A mast that ends 4.4 m above its feet stands on four of these pads, two on each side of a welded robot base. I need 2,000 a year.

Measure y from the robot's centre line. Each front pad bridges two upright plates with level top edges, at y = 285 to 295 and 460 to 470. A rear pad lies on the outer plate and, along its rear edge, on a cross wall of the same height, whose face is 10 mm behind the pad's centre line. The mast's foot comes down on it with M12 bolts at y = 305, 384, 418 and 452 and a 10 mm dowel at y = 345, all on the pad's centre line. The front and rear pads are 190 mm apart.

In a hard stop a pad sees about 5 kN, up or down. Beside each front pad runs a tyre of 200 mm diameter. Its axle is 100 mm ahead of the pad's centre line. It is 69 mm below the pad's underside when the wheel's rocker, raised, meets its rubber stop, and would be 59 mm below with that stop squeezed flat.

Any height error between front and rear pads is multiplied at the top of the mast: 0.1 mm over 190 mm becomes 2.3 mm at 4.4 m. Weld shrinkage alone would exceed that. So the pads are laser-cut from S235 with 1 mm to spare, welded on, and then all four are faced, drilled, tapped and reamed in one setting on the finished frame.

Finished, a pad is 14 mm thick, which gives the M12 bolts 1.2 diameters of thread without nuts. It is 185 mm long, so a front pad reaches over both upright plates. Its outer bolts stand 10 and 8 mm from the plates' faces, and a rear pad's bolts 10 mm from the cross wall, so uplift goes almost straight into them.

The width is 30 mm. The raised tyre then passes the front pad's lower corner with about 10 mm to spare, and with more than 3 mm even if the rubber stop is squeezed flat. At 50 mm wide only 2 mm would be left as the rocker meets the stop, and the tyre would strike the pad as the rubber gave. The dowel hole is reamed 0.02 mm under size, so the dowel stays in the pad when the mast is lifted off.

CAD program (build123d, mm):

```python
"""Mast pad."""

from build123d import *

FIT = 0.02
PLATE = 10
SILL_Y, CHEEK_Y = 465, 290
PAD_T = 14
PAD_W = 30
PAD_BOLTS = (305, 384, 418, 452)
FOOT_DOWEL = (10, 30)
FOOT_DOWEL_Y = 345
UP = (0, 0, 1)
FORE = (1, 0, 0)
FAR = (0, 1, 0)
CUT = Mode.SUBTRACT


def spot(axis, w, u, v):
    """The point at w along the axis; u and v are the two other coordinates, in the order x, y, z."""
    return {"x": (w, u, v), "y": (u, w, v), "z": (u, v, w)}[axis]


def at(x=0, y=0, z=0, way=UP, side=None):
    """A place whose own z points the given way, and its own x to the given side."""
    return Location(Plane((x, y, z), x_dir=side or (FAR if abs(way[0]) == 1 else FORE), z_dir=way))


def block(x0, x1, y0, y1, z0, z1, mode=Mode.ADD):
    with Locations(((x0 + x1) / 2, (y0 + y1) / 2, (z0 + z1) / 2)):
        Box(abs(x1 - x0), abs(y1 - y0), abs(z1 - z0), mode=mode)


def boss(d, a, b, points=((0, 0),), axis="z", mode=Mode.ADD):
    with Locations(*[at(*spot(axis, (a + b) / 2, *p), {"x": FORE, "y": FAR, "z": UP}[axis]) for p in points]):
        Cylinder(d / 2, abs(b - a), mode=mode)


def bore(d, a, b, points=((0, 0),), axis="z"):
    boss(d, a, b, points, axis, CUT)


stock = 0

with BuildPart() as pad:  # all four pads are faced and drilled in one setting after welding, as the mast's datum
    block(-PAD_W / 2, PAD_W / 2, CHEEK_Y - PLATE / 2, SILL_Y + PLATE / 2, 0, PAD_T + stock)
    bore(12, 0, 2 * PAD_T, [(0, y) for y in PAD_BOLTS])
    bore(FOOT_DOWEL[0] - FIT, 0, 2 * PAD_T, [(0, FOOT_DOWEL_Y)])

result = pad.part
```
